In a laser box, a small glass plate joins a red and a green beam into one. It needs a bracket. Origin: the point on the bench under the crossing of the beams.
- The glass is 12 wide, 16 high and 1 thick. It stands upright at 45 degrees to both beams, from 10 to 26 mm above the bench.
- Both beams run 21 mm above the bench. Green passes through the glass; red arrives on the side where the bracket stands.
- The bench is a 4 mm aluminium plate that can be tapped anywhere.
- The glass must be turned about the vertical during alignment, then fixed.
- A disc spins 15 mm from the origin, on the way to the exit window.
- The whole box pans and tilts.
- 3,000 a year.

A 10 mm slice of 15 x 15 x 1.5 aluminium angle does this with one drilled hole. The glass is bonded to the outside of the upright leg. The leg ends at 15 mm, so it overlaps the glass by 5 mm and stays 6 mm below both beams. The bond is 10 x 5 = 50 mm², ample for a plate of half a gram.

One M3 screw holds the foot, so the bracket turns about it for alignment until it is tightened. The hole is 9 mm from the leg's outer face, which leaves room for the screw's head and a driver. Set at 45 degrees, the foot's corner reaches 14.1 mm towards the disc, inside the limit.

There is no adjustment for pitch. That has to be set while the glue cures, the price of so simple a part.

CAD program (CadQuery, mm):

```python
"""Mirror bracket."""

import cadquery as cq

M3_CLEAR = 3.4
ANGLE_T = 1.5
ANGLE_FOOT = 15
ANGLE_HOLE = 9


def angle(height, length):
    foot = cq.Workplane("XY").box(
        ANGLE_FOOT, length, ANGLE_T, centered=(False, True, False)
    )
    wall = cq.Workplane("XY").box(
        ANGLE_T, length, height, centered=(False, True, False)
    )
    return foot.union(wall)


hole = (
    cq.Workplane("XY")
    .center(ANGLE_HOLE, 0)
    .circle(M3_CLEAR / 2)
    .extrude(ANGLE_T, both=True)
)

result = angle(ANGLE_FOOT, 10).cut(hole)
```
